- End wall of a traction battery's tray. It keeps 24 cells together when the cart brakes, and anchors the bars that hold them down.
- Datum: x outward from the cells, y from the middle, z from the tray's floor.
- Tray: side walls 595 mm apart and 375 mm high, with an inside bend of 6 mm radius along the floor. The part is welded in.
- Cells: 410 mm high, standing against the part.
- Two flat bars lie on the cells at z = 410, y = ±99. Each has a hole for an M8 screw at x = 34.
- The tray's own bolts, at x = 66, are turned from above with a socket: keep clear beyond x = 55.
- Push from the cells: about 1.4 kN. Spilt acid and wash water must run out.
- 120 a year.

Wall and anchor can be one piece: a 5 mm sheet, 595 mm wide, with its top folded outward. The fold's upper face is at z = 410, level with the cells, so the bars lie flat on both. It reaches out 50 mm, which leaves the socket its room, and has two 9 mm holes at x = 34 where a nut fits beneath, clear of the bend.

The fold also stiffens the upper edge, which stands above the tray's sides and is not welded there.

Both lower corners are cut off by 15 mm. That clears the tray's bent corners, so the wall sits down on the floor, and the openings let liquid drain. S235 takes welding and paint well, and 1.4 kN on a wall held along three edges is little.

The part in build123d (millimetres):

```python
"""Tray end."""

from build123d import *

SNIPE = 15
CLEAR = {4: 4.5, 5: 5.5, 6: 6.6, 8: 9, 10: 11, 12: 12.5, 16: 17.5, 20: 22}
CELL_L = 198
CELL_W = 83
CELL_H = 410
CELL_ROWS = 3
CELL_COLUMNS = 8
TRAY_T = 5
TRAY_R = 6
TRAY_PLAY = 0.5
TRAY_LIP = 50
BANK_L, BANK_W = CELL_COLUMNS * CELL_W + 2 * TRAY_PLAY, CELL_ROWS * CELL_L + 2 * TRAY_PLAY
BAR_BOLT_X = BANK_L / 2 + TRAY_LIP - 16
TRAY_END_LINE = [(TRAY_T / 2, 0), (TRAY_T / 2, CELL_H - TRAY_T / 2), (TRAY_LIP, CELL_H - TRAY_T / 2)]


def folded(line, thickness, radius):
    """The section of a sheet that is bent along a middle line (x, z)."""
    with BuildSketch(Plane.XZ) as section:
        with BuildLine():
            FilletPolyline(*line, radius=radius + thickness / 2)
        trace(line_width=thickness)
    return section.sketch


def rod(d, z0, z1, mode=Mode.ADD, at=((0, 0),)):
    with Locations(*[(x, y, (z0 + z1) / 2) for x, y in at]):
        Cylinder(d / 2, abs(z1 - z0), mode=mode)


def holes(d, z0, z1, at=((0, 0),)):
    rod(d, z0, z1, Mode.SUBTRACT, at)


with BuildPart() as part:
    extrude(folded(TRAY_END_LINE, TRAY_T, TRAY_R), BANK_W / 2, both=True)
    chamfer(part.edges().filter_by(Axis.X).group_by(Axis.Z)[0], SNIPE)  # drains, clear of the tray's bends
    holes(CLEAR[8], CELL_H - TRAY_T, CELL_H, [(BAR_BOLT_X - BANK_L / 2, s * CELL_L / 2) for s in (-1, 1)])

result = part.part
```
